- A powered leg brace pushes the thigh forward and back through a cuff on its outer side. This part closes the cuff round the leg.
- Thigh: about 165 mm across, varying between wearers.
- Cuff: two upright bars, 7 mm thick, 91 mm from the cuff's centre and 36° to each side of its middle. The openings beside them are 32 mm high and 3.5 mm wide.
- Load: 71 N at peak torque, in either direction.
- The wearer opens and closes it at the front with one hand. The rear end stays on the cuff.
- Worn over clothes, with sweat.
- Quantity: eight a year.

Webbing 30 mm wide and 1.5 mm thick passes the 32 mm openings with 1 mm to spare above and below. At 71 N it carries only 71 / (30 x 1.5) = 1.6 MPa, so comfort sets the width, not strength.

Both ends go round a bar and lie back on the strap. The rear end laps 45 mm and is sewn, so the strap can't get lost. The front end laps 100 mm and closes on hook tape, for which the strap's own face is loop pile. Turning round the bar halves the pull on that closure: about 36 N over 100 x 30 mm, or 0.012 MPa. Letting the strap out by 50 mm for a larger thigh still leaves half the closure.

The model, in FreeCAD:

```python
"""Upper thigh strap."""

import math
import FreeCAD as App
import Part
from FreeCAD import Vector

LAY = 0.05                          # between layers of cloth
HINGE_Z = -8.3
LINK_T = 6
LINK_FACE = HINGE_Z + LINK_T / 2
SLEEVE_BACK = 4
LINER_T = 1.5
LINER_SINK = 1
LINER_PLAY = 0.2
GUIDE_GAP = LINER_T - LINER_SINK + LINER_PLAY
GUIDE_Z = LINK_FACE - LINK_T - GUIDE_GAP
SEAT_Z = GUIDE_Z - SLEEVE_BACK
CUFF_WALL = 4
CUFF_PAD_T = 5
BAR_D = 7
WEBBING_T = 1.5
UPPER_CUFF = dict(thigh=84, stand=4, bar=36, width=30, ring=(82, 9, 4), laps=(45, 100))


def polar(r, angle):
    return r * math.cos(math.radians(angle)), r * math.sin(math.radians(angle))


def course(circles, laps):
    """The mid-line of a strip that runs over circles (x, y, r): r > 0 turns left, r < 0 right; it leaves the first and last circle after their laps.
    Gives runs (x, y, heading, length, radius)."""
    lines = []
    for (x0, y0, r0), (x1, y1, r1) in zip(circles, circles[1:]):
        apart = math.hypot(x1 - x0, y1 - y0)
        heading = math.atan2(y1 - y0, x1 - x0) - math.asin((r1 - r0) / apart)
        lines.append((x0 + r0 * math.sin(heading), y0 - r0 * math.cos(heading), heading, math.sqrt(apart ** 2 - (r1 - r0) ** 2), 0))
    r = circles[0][2]
    runs = [(*along((*lines[0][:3], 0, r), -laps[0]), laps[0], r)]
    for line, after, (_, _, r) in zip(lines, lines[1:] + [None], circles[1:]):
        runs.append(line)
        length = abs(r) * ((after[2] - line[2]) * math.copysign(1, r) % math.tau) if after else laps[1]
        runs.append((*along(line, line[3]), length, r))
    return runs


def along(run, s):
    """Place and heading at distance s from the start of a run."""
    x, y, heading, _, r = run
    if not r:
        return x + s * math.cos(heading), y + s * math.sin(heading), heading
    turned = heading + s / r
    return x + r * (math.sin(turned) - math.sin(heading)), y - r * (math.cos(turned) - math.cos(heading)), turned


def beside(run, s, left, height):
    """The point at distance s on a run, so far to the left of the mid-line."""
    x, y, heading = along(run, s)
    return Vector(x - left * math.sin(heading), y + left * math.cos(heading), height)


def side_edges(runs, left, height):
    """One side of the strip, seen from above."""
    edges = []
    for run in runs:
        length, r = run[3:]
        start, middle, end = (beside(run, s, left, height) for s in (0, length / 2, length))
        curve = Part.Arc(start, middle, end) if r else Part.LineSegment(start, end)
        edges.append(curve.toShape())
    return edges


def rolled(runs, width, t):
    """A strip of that width, t thick, laid along the runs."""
    low = -width / 2
    first, last = runs[0], runs[-1]
    start_cap = Part.LineSegment(beside(first, 0, -t / 2, low), beside(first, 0, t / 2, low)).toShape()
    end_cap = Part.LineSegment(beside(last, last[3], t / 2, low), beside(last, last[3], -t / 2, low)).toShape()
    edges = side_edges(runs, t / 2, low) + [end_cap] + side_edges(runs, -t / 2, low)[::-1] + [start_cap]
    return Part.Face(Part.Wire(edges)).extrude(Vector(0, 0, width))


def cuff_centre(cuff):
    """The strap is drawn from above, as on the left leg: x backward, y inward, z up from the strap's middle. The cuff's centre lies at x = 0, y = 109."""
    return -SEAT_Z + cuff["stand"] + CUFF_PAD_T + cuff["thigh"]


def cuff_point(cuff, angle, out):
    """At that angle round from the cuff's middle, so far outside the cuff's inner face."""
    x, y = polar(cuff["thigh"] + CUFF_PAD_T + out, angle - 90)
    return x, y + cuff_centre(cuff)


def strap_ring(cuff):
    radius, forward, inward = cuff["ring"]
    return -forward, cuff_centre(cuff) + inward, radius + WEBBING_T / 2


def thigh_strap(cuff):
    """Round the thigh, through the cuff at both ends, and back onto itself. The front end closes on its hook tape; the rear end is sewn."""
    x, y, r = strap_ring(cuff)
    bar = lambda way: (*cuff_point(cuff, way * cuff["bar"], CUFF_WALL / 2), -(BAR_D + WEBBING_T + LAY) / 2)
    tail = lambda layers: (x, y, -(r + layers * (WEBBING_T + LAY)))
    runs = course([tail(1), bar(1), (x, y, r), bar(-1), tail(2)], cuff["laps"])
    return rolled(runs, cuff["width"], WEBBING_T)


side = "left"

piece = thigh_strap(UPPER_CUFF)
if side == "right":
    piece = piece.mirror(Vector(0, 0, 0), Vector(0, 1, 0))

result = piece
Part.show(result)
```
